Rags and string in sludge wind themselves round a dredging robot's agitator shaft and creep into the seals at its ends, and this part must keep them out from inside the hood. The shaft is 60 mm across and turns at up to 60 r/min; on its axis the hood's wall has a 78 mm hole with four slots, 10 mm wide, that reach 52 mm from the axis, and four M6 screws on a 94 mm circle come through them from the bearing housing outside, to be held by lock nuts on this side. The housing, and whatever its screws hold, shifts up to 2 mm to find the shaft's line before tightening; 120 a year are needed.

The guard has to cover the wall's hole and slots, yet leave almost no gap at the shaft. A flat ring does this, clamped by the screws that are already there.

Its outside is 120 mm: the slots reach 52 mm from the axis, so 8 mm of overlap remains, and still 6 mm after a full shift. The bore is 62 mm, 1 mm clear of the shaft all round. Such a gap is only usable because the guard moves with the housing's screws and so finds the same centre.

It is laser-cut from 7.94 mm S235. A ring groove 18 mm wide and 2 mm deep is milled in the inner face for the nuts, so they stand less proud among the rags, with about 6 mm of plate left under them. The four 6.6 mm holes are milled in the same clamping, which keeps them true to the groove.

The part in CadQuery (millimetres):

```python
"""Wrap guard."""

import cadquery as cq

HEAVY = 7.94
CLEAR = {3: 3.4, 4: 4.5, 5: 5.5, 6: 6.6, 8: 9, 10: 11, 16: 16.5}
SHAFT_D = 60
END_PCD = 94
GUARD_GROOVE = (18, 2)


def ring(bore, outside, high):
    return cq.Workplane("XY").circle(outside / 2).circle(bore / 2).extrude(high)


def wrap_guard_blank():
    return ring(SHAFT_D + 2, 120, HEAVY)


result = (
    wrap_guard_blank()
    .cut(ring(END_PCD - GUARD_GROOVE[0], END_PCD + GUARD_GROOVE[0], GUARD_GROOVE[1]))
    .faces(">Z")
    .workplane(origin=(0, 0, 0))
    .polarArray(END_PCD / 2, 45, 360, 4)
    .hole(CLEAR[6])
)
```
